We need the body-side half of a round housing over a prosthetic elbow. Measure from the pivot axis and the arm's centre plane.

It screws to a frame face 10.5 mm out, into two M3 threads 13.5 mm either side of the axis and 2 mm below it. The 12 mm pivot pin passes through, with a bearing flange 35 mm out. A coil spring, 14.8 mm across, pushes outward on the cover 31 mm out with up to 10 N. Its other end sits on a 17 mm hub that moves out to 21 mm. A lock arm's end, 7 mm across and 28 mm below the axis, moves out to 17.5 mm, and its 3 mm pin to 18.6 mm.

A steel tongue and leads sweep below the axis, up to 6 mm from the centre plane. Behind the axis, from 6 mm up, stay inside an oval of 74 x 52 mm, except for a hub round the pin, which may be up to 20 mm across; stop below 22 mm. It sees knocks and sweat. 120 a year.

This is a thin curved shell that must also seat a spring and clear moving parts. At 120 a year, sintered PA12 makes all of that in one piece without tooling.

The shell is half of a flattened ball of 42 mm radius with a 2 mm wall. A round hub, 19 mm across, rises from its flat side to 34.6 mm, 0.4 mm short of the bearing flange. Inside it a 15.6 mm pocket takes the spring, and the 3.6 mm left at its end carries the thrust. The pin's hole is 12.3 mm.

Below the axis the edge stands 6.3 mm off the centre plane for the tongue and leads. Local pockets in the wall clear the lock arm and its pin by 0.4 mm. Above 6 mm the shell's back steps in to a 72 x 51 mm oval, and the shell ends at 21 mm. Two posts reach the frame, with the screw heads sunk inside them.

The part in build123d (millimetres):

```python
"""Inner elbow cover."""

from build123d import *

FRAME_TOP = 21
FRICTION_T = 1
BALL_R, BALL_FLAT_R, BALL_HALF, BALL_BACK, BALL_WALL, BALL_SLOT = 42, 16, 24, 4, 2, 12.6
BALL_STEP, BALL_NECK = 6, (36, 25.5)  # above that height the ball's back is drawn in to an oval of these half-widths
EAR_IN = 6.1
EAR_OUT = 10.5
COVER_SCREWS = ((-13.5, -2), (13.5, -2))
COVER_SEAT = 4  # under the cover screws' heads
PIVOT_D = 12
PIVOT_SHOULDER = 34.9
LOCK_R = 28
LOCK_TRAVEL = 4.5
WHEEL_T = 3
WHEEL_Y = EAR_IN - FRICTION_T
ARM_HUB_H = 6
ARM_T = 2.5
ARM_END = 7
SPRING_FITTED = 14.5
SPRING_D = 14.8
LOCK_PIN_L, LOCK_ROOM = 12, 0.4
JOINT_PIN = 3
MIN = (Align.CENTER, Align.CENTER, Align.MIN)


def at_xz(point, y=0):
    return Pos(point[0], y, point[1])


TO_Y = Rot(-90, 0, 0)


def ball(wall=0):
    with BuildPart() as solid:
        with BuildSketch(Plane((BALL_BACK, 0, 0))):
            with BuildLine():
                rim, half = BALL_FLAT_R - wall / 4, BALL_HALF - wall
                ThreePointArc((rim, -half), (BALL_R - wall, 0), (rim, half))
                Polyline((rim, half), (0, half), (0, -half), (rim, -half))
            make_face()
        revolve(axis=Axis((BALL_BACK, 0, 0), (0, 1, 0)))
        with BuildSketch(Plane.XY.offset(BALL_STEP - wall)):
            Rectangle(2 * BALL_R, 2 * BALL_R, align=(Align.MIN, Align.CENTER))
            Ellipse(BALL_NECK[0] - wall, BALL_NECK[1] - wall, mode=Mode.SUBTRACT)
        extrude(amount=BALL_R, mode=Mode.SUBTRACT)
    return solid.part


SPRING_Y = EAR_OUT + ARM_HUB_H

with BuildPart() as cover:
    add(ball())
    add(ball(BALL_WALL), mode=Mode.SUBTRACT)
    split(bisect_by=Plane.XY.offset(FRAME_TOP), keep=Keep.BOTTOM)
    split(bisect_by=Plane.XZ.offset(-0.1), keep=Keep.BOTTOM)
    with BuildSketch(Plane.XZ):  # the slot for the steel tongue and the leads
        Polygon((-50, 14), (-50, -50), (50, -50), (50, 3), (0, 3), align=None)
    extrude(amount=BALL_SLOT / 2, both=True, mode=Mode.SUBTRACT)
    with Locations(TO_Y * Pos(0, 0, BALL_HALF - 1)):
        Cylinder(9.5, PIVOT_SHOULDER - BALL_HALF + 0.7, align=MIN)
        Cylinder(PIVOT_D / 2 + 0.15, PIVOT_SHOULDER, mode=Mode.SUBTRACT)
    with Locations(TO_Y * Pos(0, 0, SPRING_Y)):
        Cylinder(SPRING_D / 2 + 0.4, SPRING_FITTED, align=MIN, mode=Mode.SUBTRACT)
    with Locations(Pos(0, LOCK_TRAVEL + LOCK_ROOM, -LOCK_R) * TO_Y):  # room for the open lock's arm and pin
        Cylinder(ARM_END / 2 + LOCK_ROOM, EAR_OUT + ARM_T, align=MIN, mode=Mode.SUBTRACT)
        Cylinder(JOINT_PIN / 2 + LOCK_ROOM, WHEEL_Y - WHEEL_T + LOCK_PIN_L, align=MIN, mode=Mode.SUBTRACT)
    with Locations(*[at_xz(p, EAR_OUT) * TO_Y for p in COVER_SCREWS]):
        Cylinder(4.2, BALL_HALF - EAR_OUT - 1, align=MIN)
        Cylinder(1.7, 20, mode=Mode.SUBTRACT)
        with Locations((0, 0, COVER_SEAT)):
            Cylinder(3, 20, align=MIN, mode=Mode.SUBTRACT)

result = cover.part
```
